The first link of a prosthetic ring finger turns on a 3 mm pin through an 8 mm wide knuckle, and carries the next link, 10.9 mm wide, on a like pin 40 mm further out. Take the knuckle pin as origin, y to the back of the hand and z along the finger. A 2.5 mm drive pin, 12.5 mm long, pulls at (-9, 10) with up to 400 N through a 4 mm wide link. If the finger's back is knocked, the finger must fold while its drive stays put. A 2 mm thick rod crosses from (6.3, 5.7) on the knuckle to the palm side of the outer joint. A return spring on the outer pin needs a rest for its 0.7 mm wire leg, 10 mm short of that joint. Neighbouring fingers are 20 mm away. It is handled and seen every day; 150 a year.

Rod, drive link and knuckle all need the middle of this link, so it becomes two cheeks tied by a bridge on the back. The channel is 8.4 mm wide at the knuckle and opens to 11.4 mm at the outer joint.

Outside it measures 16.8 mm at the joints and 12.4 mm at the waist, where each cheek is still 2 mm thick. The bridge is 2 mm thick in its middle; a small block with a 1.5 mm hole under it keeps the spring's leg in place. Under the round back, sharp corners in the channel would leave only about 1.05 mm where the bridge meets the cheeks, and an aluminium investment casting wants about 1.5 mm. So both corners have an inside radius of 1.2 mm, which brings them to 1.5 mm.

The drive pin sits at the end of a 2.6 mm slot that runs on 7 mm, so a knocked finger folds along it. At 400 N the pin presses on the slot with about 39 MPa. This waisted, round-backed shape suits investment casting in A356. Only the pin holes are reamed and the slot milled, then the link is polished.

The part in CadQuery (millimetres):

```python
"""Ring proximal."""

import math
import cadquery as cq

PIVOT_D = 3
DRIVE_PIN_D = 2.5
FINGERS = {
    "index": (28.5, 2, 96, 2.5, -5, 36, 50, 8),
    "middle": (7.5, 5, 98, 0, 0, 44, 50, 8),
    "ring": (-14, 3, 97, -4.5, 4, 40, 44, 8),
    "little": (-34, -2, 92, -7, 8, 36, 39, 8),
}
DRIVE_PIN, SLOT_END, SLOT_W = (-9, 10), (-8, 17), DRIVE_PIN_D + 0.1
PROXIMAL_W, WAIST_W, CHANNEL_W, FORK_W = 16.8, 12.4, 8.4, 11.4
ROOT_R, FORK_R, BRIDGE_IN, BRIDGE_OUT, BRIDGE_R = 5.5, 4.8, 5, 7, 1.2
LEG_GUIDE, LEG_GUIDE_AT, LEG_GUIDE_HOLE = (4, 1, 5), 10, 1.5


def turned(point, angle, about=(0, 0)):
    """A point of a link whose pivot lies at about, turned by angle."""
    c, s = math.cos(math.radians(angle)), math.sin(math.radians(angle))
    return point[0] * c - point[1] * s + about[0], point[0] * s + point[1] * c + about[1]


def heading(a, b):
    return math.degrees(math.atan2(b[1] - a[1], b[0] - a[0]))


def eased(rows, steps, count):
    """Rows at even steps, on curves that pass through the given ones and never overshoot them."""
    rates = [[(v - u) / h for u, v in zip(a, b)] for a, b, h in zip(rows, rows[1:], steps)]
    slopes = [rates[0], *([2 * p * q / (p + q) if p * q > 0 else 0 for p, q in zip(a, b)] for a, b in zip(rates, rates[1:])), rates[-1]]
    out = []
    for i in range(count):
        s, k = i * sum(steps) / (count - 1), 0
        while k < len(steps) - 1 and s > steps[k]:
            s, k = s - steps[k], k + 1
        t, h = s / steps[k], steps[k]
        out.append([(1 + 2 * t) * (1 - t) ** 2 * a + t * (1 - t) ** 2 * h * p + t * t * (3 - 2 * t) * b + t * t * (t - 1) * h * q
                    for a, b, p, q in zip(rows[k], rows[k + 1], slopes[k], slopes[k + 1])])
    return out


def between(x0, x1, y0, y1, z0, z1):
    return cq.Workplane("XY").box(x1 - x0, y1 - y0, z1 - z0, centered=False).translate((x0, y0, z0))


def round_backed(z, half, back, depth, r):
    """A level section with round corners at its back."""
    c = r * (1 - math.sqrt(0.5))
    return (
        cq.Workplane("XY", origin=(0, 0, z))
        .moveTo(-half, back - depth)
        .lineTo(half, back - depth)
        .lineTo(half, back - r)
        .threePointArc((half - c, back - c), (half - r, back))
        .lineTo(r - half, back)
        .threePointArc((c - half, back - c), (-half, back - r))
        .close()
        .val()
    )


def proximal_channel(length):
    """The room between the cheeks, open to the palm; the bridge closes its back."""
    narrow, wide = CHANNEL_W / 2, FORK_W / 2
    side = [(narrow, -20), (narrow, length - 15), (wide, length - 7.5), (wide, length + 20)]
    return cq.Workplane("XZ").polyline(side + [(-x, z) for x, z in side[::-1]]).close().extrude(30, both=True)


def bridge_room(length):
    """The room under the bridge, whose round corners keep the back thick enough to cast. It is a hair wider than the channel, so that no faces coincide."""
    narrow, wide = CHANNEL_W / 2 + 0.02, FORK_W / 2 + 0.02
    sections = [
        round_backed(z, half, BRIDGE_IN, 20, BRIDGE_R)
        for z, half in ((0, narrow), (length - 15, narrow), (length - 7.5, wide), (length, wide))
    ]
    return cq.Workplane(obj=cq.Solid.makeLoft(sections, True))


def yield_slot():
    middle = ((DRIVE_PIN[0] + SLOT_END[0]) / 2, (DRIVE_PIN[1] + SLOT_END[1]) / 2)
    return (
        cq.Workplane("YZ")
        .pushPoints([middle])
        .slot2D(math.dist(DRIVE_PIN, SLOT_END) + SLOT_W, SLOT_W, heading(DRIVE_PIN, SLOT_END))
        .extrude(30, both=True)
    )


def proximal_casting(length):
    """The link as it is cast."""
    wide, waist = PROXIMAL_W / 2, WAIST_W / 2

    # Waisted body with a round back
    rows = eased([(-7, wide), (3, wide), (14, waist + 0.3), (length - 16, waist), (length - 4, wide), (length + 6, wide)], [10, 11, length - 30, 12, 10], 14)
    body = cq.Workplane(obj=cq.Solid.makeLoft([round_backed(z, half, BRIDGE_OUT, 22, 4.2) for z, half in rows]))

    root = [turned((ROOT_R, 0), a) for a in (180, 270, 355)]
    fork = [turned((FORK_R, 0), a, (0, length)) for a in (25, 100, 172)]
    cheek = [turned((3, 0), 150, SLOT_END), turned((3, 0), 172, SLOT_END), turned((3, 0), 172, DRIVE_PIN), turned((3, 0), 250, DRIVE_PIN)]
    profile = (
        cq.Workplane("YZ")
        .moveTo(*root[0])
        .threePointArc(root[1], root[2])
        .lineTo(BRIDGE_OUT + 0.6, length / 2)
        .lineTo(BRIDGE_OUT + 0.6, length - 5)
        .lineTo(*fork[0])
        .threePointArc(fork[1], fork[2])
        .radiusArc(cheek[0], length - 10)
        .radiusArc(cheek[1], -3)
        .lineTo(*cheek[2])
        .radiusArc(cheek[3], -3)
        .radiusArc((-ROOT_R, 2.6), 5)
        .close()
        .extrude(12, both=True)
    )

    spring_room = cq.Workplane("XZ", origin=(0, 0, length / 2 - 4.2)).circle((CHANNEL_W + 1) / 2).extrude(-12)
    bridge = (
        between(-10, 10, BRIDGE_IN - 2 * BRIDGE_R, 10, length / 2 - 2, length - 7)
        .cut(spring_room)
        .cut(bridge_room(length))
    )

    # A block under the bridge keeps the spring's leg to its side
    leg_guide = (
        cq.Workplane("XY")
        .box(*LEG_GUIDE)
        .faces("<Y")
        .workplane(centerOption="CenterOfBoundBox")
        .hole(LEG_GUIDE_HOLE)
        .translate((0, BRIDGE_IN - LEG_GUIDE[1] / 2, length - LEG_GUIDE_AT))
    )

    return (
        body.intersect(profile)
        .cut(proximal_channel(length).cut(bridge))
        .cut(yield_slot())
        .union(leg_guide)
    )


length = FINGERS["ring"][5]

pivots = cq.Workplane("YZ").pushPoints([(0, 0), (0, length)]).circle(PIVOT_D / 2).extrude(20, both=True)

result = proximal_casting(length).cut(pivots)
```
